The bed of a press brake is an upright plate whose lower edge is 3 mm above the floor over the middle 2,600 mm, then rises outward at 45 degrees. That leaves a gap on each side, up to the side frames, whose inner faces are 3,500 apart. Design what closes the bed's front, so that feet and offcuts can't get under it. Measured from the floor and the plate's front face, a roller track runs along the plate with its lower edge at 303 and its face 4 mm proud, and nothing may stand out beyond that face. The bed is brought in from the front with this part already on it, which must pass between the frames. Expect kicks and dropped scrap, but no working load. We need 20 a year.

The part only has to cover two gaps and survive kicks, so flat sheet is enough. One rectangle across the whole front covers both gaps and has straight edges, where two triangles would need fitting one by one.

I use 3 mm S235, which welds to the bed plate and stays 1 mm behind the track's face. The sheet is 300 high, from 3 mm above the floor, level with the bed's lower edge, up to the track at 303. It is 3,480 long, which leaves 10 mm at each frame, enough to guide the bed in and too little for all but slivers. A sheet of 3,430 would be easier to bring in, but it would leave 35 mm at each frame, and offcuts narrower than that could still slip in there. Laser cutting gives the outline in one step, with no holes or bends.

The part in CadQuery (millimetres):

```python
"""Bed skirt. Closes the bed's front between the side frames."""

import cadquery as cq

BED_FOOT_HALF = 1740  # 10 clear of each side frame
BED_FOOT = 3
SKIRT_T = 3
TRACK_Z = 320
TRACK_H = 40
TRACK_LAP = 3

height = TRACK_Z + TRACK_LAP - TRACK_H / 2 - BED_FOOT

result = (
    cq.Workplane("XY", origin=(0, -SKIRT_T / 2, BED_FOOT))
    .box(2 * BED_FOOT_HALF, SKIRT_T, height, centered=(True, True, False))
)
```
